- Drives water through a duct, in both directions, at up to 4,500 rpm. Left-hand helix, because its partners turn the other way.
- Datum: end face of the motor's rotor, on the axis; heights toward the motor.
- Rotor: 22.6 dia, from 0 to 19.5. Its end face has two M2 threads, 14.6 apart, and a shaft head in the middle, 4.5 dia and 1 high.
- Fixed motor pod: 25 dia, its end at height 20. It must not be touched.
- Duct bore: 54.8 dia at height 25, widening to 55.5 at 8 below the datum.
- Torque 0.05 N m, 0.08 at the peak; thrust about 10 N.
- Runs flooded in fresh and sea water, with sand and weed.
- 6,000 a year.

At 6,000 a year a moulding is the natural choice, and polycarbonate takes a knock from a stone.

Three blades each span 54°. Together they cover 162° of the circle, so none overlaps another seen along the axis, and the mould opens straight without slides. Tip radius is 26.8, which leaves 0.7 mm to the duct. The pitch is 44 mm, or 3.3 m/s of advance at full speed. Blades are 2.75 mm thick along the axis at the root and 1.4 at the tip; with 3.3 N on each, the root sees only a few MPa.

The hub is a cup, 26 mm across, that slips over the rotor and centres on it. It stops 0.8 mm short of the pod. A hollow dome closes its other end, with two wells in which M2 screw heads seat 2 mm from the rotor's face.

The part in CadQuery (millimetres):

```python
"""Left propeller. z points toward the motor; the rotor's end face, from which the brief counts heights, lies at z = -40."""

from math import cos, radians, sin, tan
import cadquery as cq

DRAFT = tan(radians(0.6))
POD_PCR = 7.3
WELL_R = 2.2
ROTOR_D = 22.6
ROTOR_END = -40
HUB_R, HUB_TOP, HUB_TIP, HUB_SEAT = 13, -20.8, -53, 2
BLADE_R, BLADE_Z, BLADE_PITCH = 26.8, -30, 44
BLADE = [(-27, 0.75, 1.3), (-18, 0.95, 1.8), (-9, 1, 2.1), (0, 1, 2.2), (9, 1, 2.1), (18, 0.99, 1.8), (27, 0.92, 1.3)]  # angle, share of the way from the hub to BLADE_R, thickness


def polar(r, angle, z=0):
    return cq.Vector(r * cos(radians(angle)), r * sin(radians(angle)), z)


def lathe(profile):
    """A half section turned about z."""
    return cq.Workplane("XZ").polyline(profile).close().revolve(360, (0, 0, 0), (0, 1, 0))


THIRDS = (0, 120, 240)
PROPELLER_SCREWS = [(POD_PCR, 0), (-POD_PCR, 0)]


def pegs(z, r, length, taper=DRAFT):
    """Drafted pins or bosses at the screws, of radius r at their start and pointing down."""
    peg = cq.Solid.makeCone(r, r + taper * length, length, cq.Vector(0, 0, 0), cq.Vector(0, 0, -1))
    return (
        cq.Workplane("XY", origin=(0, 0, z))
        .pushPoints(PROPELLER_SCREWS)
        .eachpoint(lambda loc: peg.moved(loc), True)
    )


def dome(r, z, tip, fullness):
    """A solid cap on a circle of radius r at z."""
    return (
        cq.Workplane("XZ")
        .moveTo(r, z)
        .bezier([(r, z), (0.98 * r, z + fullness * (tip - z)), (0.9 * fullness * r, tip), (0, tip)])
        .lineTo(0, z)
        .close()
        .revolve(360, (0, 0, 0), (0, 1, 0))
    )


def blade_level(angle):
    return BLADE_Z + BLADE_PITCH * angle / 360


def blade():
    def section(angle, share, thickness):
        root, tip, z = HUB_R - 1, HUB_R + (BLADE_R - HUB_R) * share, blade_level(angle)
        return cq.Wire.makePolygon(
            [polar(r, angle, z + t / 2) for r, t in ((root, thickness * 1.25), (tip, thickness * 0.65), (tip, -thickness * 0.65), (root, -thickness * 1.25))],
            close=True,
        )
    return cq.Workplane(obj=cq.Solid.makeLoft([section(*row) for row in BLADE]))


def make_right_propeller():
    bore, shoulder = ROTOR_D / 2 + 0.05, ROTOR_END + 1
    propeller = lathe([(0, HUB_TOP), (HUB_R, HUB_TOP), (HUB_R + 0.2, BLADE_Z), (HUB_R, shoulder), (0, shoulder)])
    propeller = propeller.union(dome(HUB_R, shoulder, HUB_TIP, 0.57))
    for a in THIRDS:
        propeller = propeller.union(blade().rotate((0, 0, 0), (0, 0, 1), a))
    bosses = pegs(ROTOR_END + 1, WELL_R + 1.5, 16)
    return (
        propeller
        .cut(lathe([(0, HUB_TOP), (bore + 0.35, HUB_TOP), (bore, ROTOR_END), (0, ROTOR_END)]))
        .cut(dome(bore - 0.7, ROTOR_END + 0.2, HUB_TIP + 1.9, 0.57).cut(bosses))
        .cut(pegs(ROTOR_END - HUB_SEAT, WELL_R, 14))
        .cut(pegs(ROTOR_END + 0.5, 1.15, 3))
    )


result = make_right_propeller().mirror("XZ")
```
